An index finger presses this key on the top edge of a toy remote. Build 200,000 a year, one shape for both hands.

Datum, in mm: x runs along the edge, z outward; z 0 is 4.4 under the housing's surface. y is measured from the key's middle toward the circuit board.

- Opening: x 2.05 to 30.75, 11.4 wide, in a frame that rises to z 6.4. Round its inner end the housing's inner face lies at z 1.35 to 1.85.
- Pivot: two 2.2 holes, at least 1.9 deep, at x 37, z −7, in posts whose faces are 11.7 apart.
- Switch: plunger tip at x 2.4, y 4.15, z 0; travel 0.25 at 1.6 N.
- Board edge at z −0.5, from y 5 to 6.6. It may back up the switch under a hard squeeze.
- A thumbstick's dome, radius 14, swings about x 18.4, y −1.5, z −14.
- The key must not fall outward.

The key is a lever with its switch at one end and its pivot beyond the other. I mould it in ABS as an open shell with 1.2 mm walls, which is stiff for its weight.

An arm leads from the outer end down to two 2 mm pins at x 37. The switch is 34.6 mm from them. A press near the middle needs about 2.7 N, but at the outer end it is 1.6 x 34.6 / 6.5 = 8.5 N. That is the price of the given pivot.

At the inner end a tab reaches under the housing and stops the key from swinging out. An ear stands on each side of it, so that one lies over the board in either hand. It would meet the board's edge only after about 0.5 mm, twice the switch's travel. The switch therefore ends the stroke and takes a hard squeeze first; the board helps only once the parts flex. The rim is cut back by 1.3 mm between x 9 and 26.5, because the stick's dome would otherwise pass within 0.3 mm of it. The finger face is gently arched, with rounded edges.

CAD program (FreeCAD, mm):

```python
"""Shoulder key."""

import math
import FreeCAD as App
import Part
from FreeCAD import Vector

KEY_FROM = 2.3
KEY_TO = 30.5
KEY_W = 11
KEY_WALL = 1.2
KEY_TOP, KEY_RIM = (4.2, 4.6, 2.4), 4.4  # how far it stands out of the housing at its inner end, middle and outer end; how far it reaches in
KEY_PIVOT, KEY_DROP, KEY_PIN = 37, 7, (2, 1.8)  # the pins lie on an arm, beyond the key's face and so far under its rim
KEY_TAB = 1.1
KEY_EARS = (4.5, 12.8)
KEY_RELIEF = (9, 26.5, 1.3)  # where the rim is cut back to clear the stick's dome, and how far


def slope(degrees):
    return math.tan(math.radians(degrees))


def both_sides(half):
    """A whole outline from its right half, which runs from -y to +y."""
    return [*half, *[(-x, y) for x, y in half[::-1] if x]]


def slab(profile, y0, y1):
    """A profile of (x, z) drawn from y0 to y1."""
    points = [Vector(x, y0, z) for x, z in profile]
    return Part.Face(Part.makePolygon(points + points[:1])).extrude(Vector(0, y1 - y0, 0))


def bar(profile, x0, x1):
    """A profile of (y, z) drawn from x0 to x1."""
    points = [Vector(x0, y, z) for y, z in profile]
    return Part.Face(Part.makePolygon(points + points[:1])).extrude(Vector(x1 - x0, 0, 0))


KEY_ARM = KEY_W / 2 + KEY_DROP * slope(1.5)  # half the arm's width at the pins


def key_body(wall=0.0):
    """A shoulder key in its own frame: x along the shoulder, and z out of it from the key's rim."""
    x0, x1, half = KEY_FROM + wall, KEY_TO - wall, KEY_W / 2 - wall
    tops = [KEY_RIM + top - wall for top in KEY_TOP]
    y = -half - 1
    inner, outer = Vector(x0 + 0.3, y, tops[0]), Vector(x1 - 0.3, y, tops[2])
    lines = Part.makePolygon([inner, Vector(x0, y, 0), Vector(x1, y, 0), outer])
    arc = Part.Arc(outer, Vector((x0 + x1) / 2, y, tops[1]), inner).toShape()
    key = Part.Face(Part.Wire(lines.Edges + [arc])).extrude(Vector(0, -2 * y, 0))
    # the two upper corners of the side view
    corners = [e for e in key.Edges if e.CenterOfMass.z > 1 and abs(e.CenterOfMass.y) < 0.01]
    key = key.makeFillet(3 - wall, corners)
    key = key.common(bar(both_sides([(half, 0), (half - 10 * slope(1.5), 10)]), -40, 40))
    # the outline of both flanks, except along the rim
    flanks = [e for e in key.Edges if e.CenterOfMass.z > 1 and abs(e.CenterOfMass.y) > 1]
    return key.makeFillet(1.6 - wall, flanks)


def key_arm(wall=0.0):
    """The channel that leads from the key's outer end to its pins, or the room in it."""
    end, half = KEY_PIVOT + 1.2 - 2.6 * wall, KEY_W / 2 - wall
    lean = lambda z: half - z * slope(1.5)
    knee, top = KEY_TO + 1.2 - 0.4 * wall, KEY_TAB - wall
    arm = slab([(KEY_RELIEF[1], -KEY_DROP - 1), (end + 0.1, -KEY_DROP - 1), (end, top - 1.1 * (end - knee)), (knee, top), (KEY_RELIEF[1], top + wall)], -KEY_W, KEY_W)
    return arm.common(bar(both_sides([(lean(z), z) for z in (-KEY_DROP - 1, KEY_TAB)]), 0, 50))


def key_underside():
    """All that lies under the key's rim and its arm."""
    start, end, depth = KEY_RELIEF
    return slab([(-20, 0), (start, 0), (start + 2.5, depth), (end - 2.5, depth), (end, 0), (KEY_PIVOT - 2.5, -KEY_DROP), (60, -KEY_DROP), (60, -30), (-20, -30)], -30, 30)


key = key_body().fuse(key_arm())  # the key's body and its arm, still solid
tab = Part.makeBox(2.2, KEY_W - 1.2, KEY_TAB, Vector(KEY_FROM - 0.5 - 1.1, -(KEY_W - 1.2) / 2, 0))  # the tab that stops on the housing
ears = Part.makeBox(*KEY_EARS, KEY_TAB, Vector(KEY_FROM - 0.1, -KEY_EARS[1] / 2, 0))
key = key.fuse(tab).fuse(ears).removeSplitter()
key = key.cut(key_body(KEY_WALL)).cut(key_arm(KEY_WALL)).cut(key_underside())
reach = KEY_ARM + KEY_PIN[1]
pins = Part.makeCylinder(KEY_PIN[0] / 2, 2 * reach, Vector(KEY_PIVOT, -reach, -KEY_DROP), Vector(0, 1, 0))  # pins

result = key.fuse(pins).removeSplitter()
Part.show(result)
```
